This link hangs on two cranks beside a gear case and carries a leg plate under the case's middle. It circles with a 3.5 mm throw and stays upright.

Datum, at mid travel: midway between the crank pins, on the case's middle plane; x towards the link, y from pin to pin, z up.

- Pins: 4.35 mm, at y ±14.2, free from x 8.9 to 13.3.
- Guides: a rail at x 8.65, z −14, and a keeper at x 13.08, z −20. The keeper's two bosses, 5.1 mm across, lie at y ±14.2.
- Under the case, z −23.8 to −18.7 is free at mid travel, with the throw already allowed for. Only the case's own two bosses, up to 5.4 mm across, stand there, at y ±14.2 in line with the keeper's.
- On the way down it passes a slot 9 mm in x and 20.8 in y, from z −30.8 to −40, which moves ±7 mm against it in y.
- Plate: bore 5.75 mm on the z axis, from z −49.1 to −54.9. It turns on the link and pulls down with 52 N. A 2.6 × 8 tapping screw with a 7.5 mm flange head holds it from below.

Make 100,000 a year.

The load hangs well to one side of the pins, so stiffness decides: glass-filled nylon, moulded, with a slide for the upright and its pin holes.

The upright is 4 mm thick at the pins, inside their 4.4 mm. Its flat faces run between rail and keeper. The tilting moment of roughly 52 N × 11 mm presses it outwards on the keeper and, 20 mm higher, inwards on the cranks' faces at x 8.9, with 52 × 11 / 20 = 29 N each, which keeps it off the pins. The rail only stops a tilt the other way. The neck is 15.6 mm wide, so it passes the keeper's bosses at full throw.

A 4 mm foot fits the free height under the case, and at 15.4 mm wide it passes the case's bosses too. Where it meets the upright it is about 15 mm wide: 52 × 8.8 / 40 = 11 MPa.

The stem is at most 8.5 by 6.1 mm. With ±7 mm of travel it needs 20.1 of the slot's 20.8 mm. It ends in a 5.6 mm journal, 6 mm long, which leaves the plate 0.2 mm of end play over a screw from below. A core from above keeps the stem's walls even.

The part in CadQuery (millimetres):

```python
"""Lower follower: the brief's link. The brief's datum lies at z 170 here, and the link stands on the -x side. The slot that its stem passes is in the upper follower."""

import math
import cadquery as cq

DRAFT = 0.55
BIG_PILOT = 2.0
UPPER_Z = 132.1
UPPER_THICK = 3.6
LOWER_Z, LOWER_THICK, STEM_D = 117.3, 3.6, 5.6
MODULE = 0.6
PINION = 10
CRANK_TEETH = 42
THROW = 3.5
CRANK_Z = 170
CASE_HALF = 8.4
CRANK_FACE = 8.9
CRANK_PIN = 4.4
FOLLOWER_X, FOLLOWER_HALF, FOLLOWER_FEET = 13, 7.8, (3.4, 4)  # outer face, half the neck's width, the upper and the lower one's foot
KEEPER_Z = 150
CRANK_SPREAD = 19 * 360 / (PINION + CRANK_TEETH)  # a whole number of teeth lies between the two meshes


def polar(radius, angle, about=(0, 0)):
    return (about[0] + radius * math.cos(math.radians(angle)), about[1] + radius * math.sin(math.radians(angle)))


def outline(plane, corners):
    """A closed outline through corners (x, y, radius); the first and the last one stay sharp."""
    path = cq.Workplane(plane).moveTo(*corners[0][:2])
    for before, (x, y, radius), after in zip(corners, corners[1:], corners[2:]):
        tip = cq.Vector(x, y, 0)
        u = (cq.Vector(before[0], before[1], 0) - tip).normalized()
        v = (cq.Vector(after[0], after[1], 0) - tip).normalized()
        half = u.getAngle(v) / 2
        run = radius / math.tan(half)
        start, end = tip + u * run, tip + v * run
        middle = tip + (u + v).normalized() * (radius / math.sin(half) - radius)
        path = path.lineTo(start.x, start.y).threePointArc((middle.x, middle.y), (end.x, end.y))
    return path.lineTo(*corners[-1][:2]).close()


CRANK_REACH = MODULE * (PINION + CRANK_TEETH) / 2
CRANK_Y = polar(CRANK_REACH, 90 - CRANK_SPREAD / 2)[0]
UPPER_FOOT_Z = UPPER_Z + UPPER_THICK + 0.1
LOWER_FOOT_Z = UPPER_FOOT_Z + FOLLOWER_FEET[0] + 2 * THROW + 0.7


def beyond_follower(low, high):
    """All that lies outside a follower's inner face, between two heights."""
    inner = lambda z: -(CRANK_FACE + 0.1 + (z - CRANK_Z) * math.tan(math.radians(0.55)))
    return (
        cq.Workplane("XZ")
        .polyline([(inner(low), low), (-40, low), (-40, high), (inner(high), high)])
        .close()
        .extrude(25, both=True)
    )


def follower_foot(foot, thick, radius):
    """The foot: a belt round the stem's circle and two small corners at the outer face."""
    corner = 0.5
    x, y = -(FOLLOWER_X - 0.6), min(FOLLOWER_HALF - 0.2, radius - 0.8)
    # direction from each centre to the points where the belt's straight side touches
    touch = math.degrees(math.atan2(y, x) - math.acos((radius - corner) / math.hypot(x, y)))
    bx, by = polar(radius, touch)
    sx, sy = polar(corner, touch, (x, y))
    mx, my = polar(corner, (touch + 180) / 2, (x, y))
    return (
        cq.Workplane("XY", origin=(0, 0, foot))
        .moveTo(bx, -by)
        .threePointArc((radius, 0), (bx, by))
        .lineTo(sx, sy)
        .threePointArc((mx, my), (x - corner, y))
        .lineTo(x - corner, -y)
        .threePointArc((mx, -my), (sx, -sy))
        .close()
        .extrude(thick, taper=DRAFT)
    )


def follower(foot, thick, radius):
    """The upright that hangs on both crank pins, on its foot."""
    half, eye = FOLLOWER_HALF, 4.6
    flank = [(half, foot + thick - 1, 0), (half, KEEPER_Z + 6, 6), (CRANK_Y + eye, CRANK_Z - 3, 5), (CRANK_Y + eye, CRANK_Z + eye, 4.2)]
    outward = cq.Plane(origin=(-CASE_HALF, 0, 0), xDir=(0, -1, 0), normal=(-1, 0, 0))
    upright = (
        outline(outward, flank + [(-y, *rest) for y, *rest in reversed(flank)])
        .extrude(FOLLOWER_X - CASE_HALF, taper=DRAFT)
        .intersect(beyond_follower(foot, CRANK_Z + 10))
    )
    pins = (
        cq.Workplane("YZ", origin=(-14, 0, 0))
        .pushPoints([(-CRANK_Y, CRANK_Z), (CRANK_Y, CRANK_Z)])
        .circle((CRANK_PIN + 0.15) / 2)
        .extrude(6)
    )
    return upright.union(follower_foot(foot, thick, radius)).cut(pins)


shoulder, foot, thick = LOWER_Z + LOWER_THICK + 0.1, LOWER_FOOT_Z, FOLLOWER_FEET[1]
end = LOWER_Z - 2.3

stem = (
    cq.Workplane("XY", origin=(0, 0, foot))
    .slot2D(2.4 + STEM_D + 0.5, STEM_D + 0.5)
    .extrude(shoulder - foot, taper=DRAFT)
)
spigot = (
    cq.Workplane("XY", origin=(0, 0, end))
    .circle(STEM_D / 2)
    .extrude(shoulder - end)
    .faces("<Z")
    .chamfer(0.3)
)
core = (
    cq.Workplane("XY", origin=(0, 0, foot + thick))
    .slot2D(1.6 + 3.2, 3.2)
    .extrude(shoulder + 3 - foot - thick, taper=DRAFT)
)
# The cored hole that a tapping screw enters from below
pilot = (
    cq.Workplane("XY", origin=(0, 0, end))
    .circle((BIG_PILOT + 0.1) / 2)
    .extrude(shoulder + 4 - end, taper=DRAFT)
)

result = follower(foot, thick, 7.7).union(stem).union(spigot).cut(core).cut(pilot)
```
